This link turns on a robot's base and carries its shoulder. Datum: slewing axis and underside, 1 mm above the 238 mm round base.

- Slewing reducer below: 130 mm spigot, 3 mm high; eight M8 on 96 mm; 6 mm dowel at radius 57; 5 mm grease port at radius 58, which needs a way out.
- Shoulder axis: level, 70 forward, 161.5 up. Its reducer seats 62 to the near side: 116 mm pilot, twelve M5 on 132.
- The 80 mm square motor behind it ends under a 152 mm cover, seated 62 to the far side, four M4 on 141. Under that cover, 67 below the shoulder axis, an M4 takes the protective earth.
- The harness rises in the centre and leaves on the near side, 7 behind the axis and 67 up, through a collar with a 32 mm spigot and two M4 at radius 20.
- Stops: base buffer, 27 mm, at radius 135, straight behind; arm buffer, 27 mm, at radius 98 from the shoulder, 3° ahead of the arm's line.
- Travel inside the stops: slewing 170° either way; arm 98° forward and 80° back from upright.
- Peak torque: slewing 440 N m, shoulder 430.
- 400 a year.

Motor, harness and reducer all need room inside, so the turret is a shell. Cored sand casting in A356 makes the closed room in one piece; a block to mill it from would weigh some 45 kg.

The foot is 238 mm round like the base. Because the shoulder sits 70 mm forward, the front wall leans out from 55 mm up to meet the barrel, and the back slopes away. Walls are 9 mm.

Metal is added where screws pull. The floor is 14 mm thick over the slewing reducer: 430 N m of tipping puts 4 × 430 / (8 × 0.096) = 2.2 kN on an M8. The reducer's seat is 20 mm thick for M5 threads 15 mm deep. The motor passes through the 116 mm pilot, since an 80 mm square is 113 mm across its corners.

An 80 mm hole opposite the collar lets a hand lead the harness. Lugs for both buffers are cast on. A drilled way takes the grease to the rim. Three sides are milled.

The model, in build123d:

```python
"""Turret."""

import math
from functools import cache
from typing import NamedTuple
from build123d import *

class Holes(NamedTuple):
    """Like holes in a face. A thread or a reamed hole is `depth` long; `head` and `sunk` give a counterbore."""
    face: Plane
    at: list
    d: float
    depth: float
    kind: str = "drilled"
    through: bool = True
    head: float = 0
    sunk: float = 0


class Bore(NamedTuple):
    """A round recess under the origin of a face. One that fits is H7 and has a lead-in."""
    face: Plane
    d: float
    depth: float
    fit: bool = False


class Mark(NamedTuple):
    """A zero slot, from the origin of a face outward along its x."""
    face: Plane
    depth: float = 8
    length: float = 12


class Reducer(NamedTuple):
    """A strain wave unit; z = 0 is the back of its flange, and the output face lies at z = height."""
    name: str
    spline: float
    flange: float
    thick: float
    circle: float
    screws: int
    screw: int
    pilot: float
    depth: float
    body: float
    height: float
    output: float
    out_circle: float
    out_screws: int
    out_screw: int
    shaft: float
    grams: tuple


def top(z, x=0, y=0):
    return Plane((x, y, z), (1, 0, 0), (0, 0, 1))


def under(z, x=0, y=0):
    return Plane((x, y, z), (1, 0, 0), (0, 0, -1))


def near(y, x=0, z=0):
    return Plane((x, y, z), (1, 0, 0), (0, -1, 0))


def far(y, x=0, z=0):
    return Plane((x, y, z), (1, 0, 0), (0, 1, 0))


def spoke(face, r, degrees):
    """The face, moved out along a radius, with its x pointing outward."""
    return Plane(face.location * Rot(0, 0, degrees) * Pos(r, 0))


def polar(r, degrees):
    return r * math.cos(math.radians(degrees)), r * math.sin(math.radians(degrees))


def circle_of(d, count, start=0):
    return [polar(d / 2, start + 360 * k / count) for k in range(count)]


J2_X, J2_Z = -70, 415.5
PITCH = {3: 0.5, 4: 0.7, 5: 0.8, 6: 1.0, 8: 1.25, 12: 1.75}
LEAD_IN = 0.5
DRAFT = 1.2
STOCK = 3
PRINT = 30  # length of core prints
MARK_W, MARK_IN = 3, 5  # zero slots: at an axis's zero a 3 mm key drops into those of both links, which share one floor
HAND_CAP = (80, 8)
J2_UNIT = Reducer("strain wave reducer, high-torque unit 32, 100 to 1, 178 N m, with crossed roller bearing",
                  82, 142, 11, 132, 12, 5, 116, 14, 122, 32, 113, 100, 16, 5, 0, (1800, 850, 90, 360))
J3_UNIT = Reducer("strain wave reducer, high-torque unit 25, 80 to 1, 82 N m, with crossed roller bearing",
                  64, 110, 9, 102, 12, 4, 90, 12, 94, 30, 86, 77, 16, 4, 0, (870, 400, 55, 175))
J4_UNIT = Reducer("strain wave reducer, hollow unit 20, 50 to 1, 25 N m, bore 21, with crossed roller bearing",
                  51, 95, 8, 84, 12, 3, 74, 25.5, 74, 20, 62, 46, 8, 4, 26, (900, 230, 50, 200))
MARK_R = {u: u.flange / 2 - 1 for u in (J2_UNIT, J3_UNIT, J4_UNIT)}  # the shoulder's zero slot starts 1 mm inside the edge of the reducer's flange and runs out through the barrel's rim
DOWEL_SEAT = {3: 5, 4: 6, 6: 8}
BASE_D, BASE_H = 238, 253
WALL = 9
J1_SEAT = 212
RV_HEIGHT = 45
RV_OUTPUT = 130
RV_OUTPUT_AT = circle_of(96, 8, 22.5)
RV_DOWEL, RV_PORT, RV_PORT_D = (6, (57, 0)), (0, 58), 5  # on top of the carrier: the dowel, and the grease port over the discs
EARTH_BOSS = 12
TURRET_Z = BASE_H + 1
SHOULDER_Z = J2_Z - TURRET_Z
TURRET_HALF, TURRET_RIM, TURRET_BACK, BARREL_D = 60, 23, 52, 154
BACK_SLOPE, BACK_CROWN, TURRET_EDGE = 50, 3, 14
FLARE_Z = 55  # where the front wall starts to lean out toward the barrel
TURRET_BLEND = [(-1, 26), (7, 7), (20, -1)]  # height over the rim, and flare
JOINT_Y = 62  # seats of the shoulder's reducer and motor cover, either side of the middle
TURRET_FLOOR, TURRET_THROAT, TURRET_HATCH = 17, 66, 128
J1_LUG = (142, 5, 21, 8, 17)  # reach, from z, to z, half width, radius of its roots
FRONT_LUG, REAR_LUG = (-177, 127), (29, 163)  # the outer upper corners of the J2 stops
TURRET_SEAT_T = 20
COLLAR_D = 50
COLLAR_SPIGOT = (32, 6)
COLLAR_AT = [polar(20, a) for a in (217, 323)]
TURRET_COLLAR = near(-TURRET_HALF + 1, 7, 67)
J2_COVER = (BARREL_D - 2, 60)
TURRET_UNDER_BORE = Bore(under(0), RV_OUTPUT, J1_SEAT + RV_HEIGHT - TURRET_Z, True)
TURRET_RV_HOLES = Holes(under(TURRET_UNDER_BORE.depth), RV_OUTPUT_AT, 8, TURRET_FLOOR - TURRET_UNDER_BORE.depth + 1, "tapped")
TURRET_J2_BORE = Bore(near(-JOINT_Y, J2_X, SHOULDER_Z), J2_UNIT.pilot, TURRET_SEAT_T + 2, True)
TURRET_J2_HOLES = Holes(TURRET_J2_BORE.face, circle_of(J2_UNIT.circle, J2_UNIT.screws, 15), 5, 15, "tapped", False)
TURRET_COVER_HOLES = Holes(far(JOINT_Y, J2_X, SHOULDER_Z), circle_of(J2_COVER[0] - 11, 4, 45), 4, 9, "tapped", False)
TURRET_EARTH_HOLE = Holes(far(JOINT_Y, J2_X, SHOULDER_Z - TURRET_HATCH / 2 - 3), [(0, 0)], 4, 9, "tapped", False)
TURRET_HAND_HOLE = Bore(far(TURRET_HALF, 20, 83), HAND_CAP[0], WALL + 1)  # opposite the collar, to lead the harness
TURRET_DOWEL_HOLE = Holes(TURRET_RV_HOLES.face, [RV_DOWEL[1]], RV_DOWEL[0], DOWEL_SEAT[RV_DOWEL[0]] + 1, "reamed", False)
TURRET_PORT_HOLE = Holes(under(TURRET_UNDER_BORE.depth, *RV_PORT), [(0, 0)], RV_PORT_D, 15, through=False)
OUTLET_SEAT = Bore(far(BASE_D / 2, 0, 15), 12, 7.5)  # sinks the screw's head, which passes the J1 buffer
OUTLET_WAY = Holes(OUTLET_SEAT.face.offset(-OUTLET_SEAT.depth), [(0, 0)], RV_PORT_D, 53, through=False)
OUTLET_HOLE = Holes(OUTLET_WAY.face, [(0, 0)], 6, 11, "tapped", False)
TURRET_MARKS = [Mark(spoke(under(0), BASE_D / 2 - MARK_IN, 90)), Mark(spoke(TURRET_J2_BORE.face, MARK_R[J2_UNIT], 180))]


def outline(points):
    """A closed sketch. A third number rounds that corner, or chamfers it if it is negative."""
    with BuildSketch() as sketch:
        with BuildLine():
            Polyline([p[:2] for p in points], close=True)
        make_face()
        for x, y, size in (p for p in points if len(p) > 2):
            corner = sketch.vertices().sort_by_distance((x, y, 0))[0]
            fillet(corner, size) if size > 0 else chamfer(corner, -size)
    face = sketch.face()
    return face if face.normal_at().Z > 0 else -face


def oblong(x0, x1, y0, y1, r=0):
    return outline([(x, y, r) if r else (x, y) for x, y in ((x0, y0), (x1, y0), (x1, y1), (x0, y1))])


def panel(w, h, r=0):
    return oblong(-w / 2, w / 2, -h / 2, h / 2, r)


def disc(d):
    return Face(Wire.make_circle(d / 2))


def prism(face, shape, height, draft=0, mode=Mode.ADD):
    """The shape, drawn on a face and raised from it; a negative height sinks it."""
    placed = face * shape
    return extrude(placed if height > 0 else -placed, abs(height), taper=draft, mode=mode)


def turned(profile, face=Plane.XY, mode=Mode.ADD):
    """A profile of (radius, z), revolved about the normal of a face."""
    return revolve(face.location * (Plane.XZ * outline(profile)), Axis(face.origin, face.z_dir), mode=mode)


def tube(outside, bore, z0, z1, face=Plane.XY, mode=Mode.ADD):
    return turned([(bore / 2, z0), (outside / 2, z0), (outside / 2, z1), (bore / 2, z1)], face, mode)


def drafted(shape, half, edge=0, draft=DRAFT):
    """A side view, drawn both ways from the parting at y = 0."""
    with BuildPart() as body:
        prism(Plane.XZ, shape, half, draft)
        if edge:
            fillet(body.faces().sort_by(Axis.Y)[0].edges(), edge)
        mirror(about=Plane.XZ)
    return body.part


def core_hole(holes):
    """Diameter and depth of the drilling."""
    if holes.kind == "tapped":
        return round(holes.d - PITCH[holes.d] + 0.01, 1), holes.depth + (0 if holes.through else 3 * PITCH[holes.d])
    if holes.kind == "reamed":
        return round(holes.d - 0.2, 1), holes.depth + 1
    return holes.d, holes.depth


def drill(*patterns):
    for holes in patterns:
        d, depth = core_hole(holes)
        profile = [(0, 0), (holes.head / 2, 0), (holes.head / 2, -holes.sunk), (holes.d / 2, -holes.sunk)] if holes.head else [(0, 0), (holes.d / 2, 0)]
        profile += [(holes.d / 2, -holes.depth)]
        profile += [(0, -holes.depth)] if holes.through else [(d / 2, -holes.depth), (d / 2, -depth), (0, -depth - d / 2 * math.tan(math.radians(20)))]
        with BuildPart(mode=Mode.PRIVATE) as hole:
            turned(list(dict.fromkeys(profile)))
        with Locations(*spots(holes)):
            add(hole.part, mode=Mode.SUBTRACT)


def bore(*bores):
    for b in bores:
        r = b.d / 2
        mouth = [(r + LEAD_IN, 0), (r, -LEAD_IN)] if b.fit else [(r, 0)]
        turned([(0, 0), *mouth, (r, -b.depth), (0, -b.depth)], b.face, Mode.SUBTRACT)


def skim(face, shape):
    """Takes the casting's stock off a face."""
    prism(face, shape, 4 * STOCK, mode=Mode.SUBTRACT)


def zero_slots(*marks):
    for mark in marks:
        with BuildSketch(mark.face, mode=Mode.PRIVATE) as slot:
            SlotOverall(mark.length, MARK_W, align=(Align.MIN, Align.CENTER))
        extrude(slot.sketch, -mark.depth, mode=Mode.SUBTRACT)


def stop_lug(points, half):
    """A lug on the upper arm's side of the parting."""
    prism(Plane.XZ, outline(points), half - 0.5, DRAFT)
    prism(Plane.XZ, outline(points), -4, 5)


def spots(holes, lift=0):
    return [holes.face.location * Pos(x, y, lift) for x, y in holes.at]


def collar_seat(face):
    """Spot face, bore and threads for a cable collar."""
    return [Bore(face.offset(STOCK), COLLAR_D + 1, STOCK), Bore(face, COLLAR_SPIGOT[0], 11)], Holes(face, COLLAR_AT, 4, 10, "tapped")


def earth_boss(holes):
    """Leaves a boss in the rim of a motor hatch, as a notch in the core."""
    r = EARTH_BOSS / 2
    turned([(0, -16), (r - 0.5, -16, 2), (r + 1, PRINT), (0, PRINT)], holes.face, Mode.SUBTRACT)


def turret_body(inset, floor):
    """The sloping body between foot and barrel, or the room in it."""
    r, rise = BASE_D / 2 - 1.5 - inset, SHOULDER_Z + 40
    back = lambda z: BASE_D / 2 - inset / math.sin(math.radians(BACK_SLOPE)) - (z - TURRET_BACK) / math.tan(math.radians(BACK_SLOPE))
    with BuildPart() as body:
        side = outline([(-170, floor - 10), (back(floor - 10), floor - 10), (back(rise), rise), (-170, rise)])
        prism(Plane.XZ, side, TURRET_HALF - inset, BACK_CROWN)
        turned([(0, floor), (r, floor), (r, FLARE_Z, 60), (r + 42, rise + 1), (0, rise + 1)], Plane.XY.rotated((0, 0, 90)), Mode.INTERSECT)
        fillet([e for e in body.edges() if floor + 1 < e.center().Z < rise - 5 and (e.center().Y < 1 + inset - TURRET_HALF or e.center().Y < -1 < e.center().X)], TURRET_EDGE - inset)
        mirror(about=Plane.XZ)
        prism(top(SHOULDER_Z - 20), oblong(-BASE_D, J2_X, -BASE_D, BASE_D), BASE_D, mode=Mode.SUBTRACT)
    return body.part


def turret_section(half, corner):
    """The round of the foot between two flats."""
    with BuildSketch() as section:
        add(Rot(0, 0, 90) * disc(BASE_D - 6))
        Rectangle(BASE_D, 2 * half, mode=Mode.INTERSECT)
        fillet(section.vertices(), corner)
    return section.face()


@cache
def turret_skin():
    r = BASE_D / 2
    with BuildPart() as skin:
        turned([(0, -3 * STOCK), (r, -STOCK), (r, TURRET_RIM, 1.2), (TURRET_HALF - 10, TURRET_RIM + 5), (0, TURRET_RIM + 5)])
        add(turret_body(0, 2))
        loft([top(TURRET_RIM + z) * turret_section(TURRET_HALF + flare, TURRET_EDGE + flare + 2) for z, flare in TURRET_BLEND])
        with Locations((J2_X, 0, SHOULDER_Z)):
            add(drafted(disc(BARREL_D + 2), JOINT_Y + STOCK))
        reach, low, high, half, root = J1_LUG
        with BuildPart():
            add(drafted(oblong(-reach, 8 - r, low, high, 2), half + root))
            for side in (-1, 1):
                prism(Plane.XY, oblong(-reach - 2 * root, 3 - r, side * half, side * (half + 3 * root), root), TURRET_RIM, mode=Mode.SUBTRACT)
        prism(TURRET_COLLAR, disc(COLLAR_D + 0.6), STOCK, 5)
        (fx, fz), (bx, bz) = FRONT_LUG, REAR_LUG
        for lug in ([(fx - 1, fz + 1, 2), (fx + 5, fz - 18, 16), (fx + 61, fz - 20), (fx + 61, fz + 1)], [(bx + 1, bz + 1, 3), (bx - 40, bz + 1), (bx - 40, bz - 24), (bx + 3, bz - 24)]):
            stop_lug(lug, TURRET_HALF)
    return skin.part


@cache
def turret_core():
    r, barrel = BASE_D / 2 - WALL - 1, BARREL_D / 2 - WALL + 1
    seat, hatch, end, back = J2_UNIT.pilot / 2 - STOCK, TURRET_HATCH / 2, JOINT_Y + PRINT, JOINT_Y - TURRET_SEAT_T
    with BuildPart() as core:
        add(turret_body(WALL, TURRET_FLOOR))
        fillet(core.faces().sort_by(Axis.Z)[0].edges(), 3)
        turned([(0, -end), (hatch - 1, -end), (hatch, -JOINT_Y), (hatch, -45), (barrel, -39), (barrel, back, 4), (seat, back), (seat, JOINT_Y), (seat - 1, end), (0, end)], near(0, J2_X, SHOULDER_Z))
        tube(BARREL_D - 6, 2 * seat + 0.2, back, JOINT_Y, near(0, J2_X, SHOULDER_Z), Mode.SUBTRACT)
        tube(BARREL_D - 2, 2 * hatch + 0.2, 45, JOINT_Y, far(0, J2_X, SHOULDER_Z), Mode.SUBTRACT)
        earth_boss(TURRET_EARTH_HOLE)
        hub, throat = RV_OUTPUT / 2 + 6, TURRET_THROAT / 2
        turned([(0, -PRINT - 8), (r, -PRINT), (r, 9, 4), (hub, 9, 4), (hub, -STOCK), (throat, -STOCK), (throat, TURRET_FLOOR + 5), (0, TURRET_FLOOR + 5)])
    return core.part


with BuildPart() as turret:
    add(turret_skin())
    add(turret_core(), mode=Mode.SUBTRACT)
    skim(under(0), panel(300, 300))
    skim(TURRET_J2_BORE.face, disc(BARREL_D + 10))
    skim(TURRET_COVER_HOLES.face, disc(BARREL_D + 10))
    collar_bores, collar_holes = collar_seat(TURRET_COLLAR)
    bore(TURRET_UNDER_BORE, TURRET_J2_BORE, *collar_bores, TURRET_HAND_HOLE, OUTLET_SEAT)
    drill(TURRET_RV_HOLES, TURRET_DOWEL_HOLE, TURRET_J2_HOLES, TURRET_COVER_HOLES, TURRET_EARTH_HOLE, collar_holes, TURRET_PORT_HOLE, OUTLET_WAY, OUTLET_HOLE)
    zero_slots(*TURRET_MARKS)

result = turret.part
```
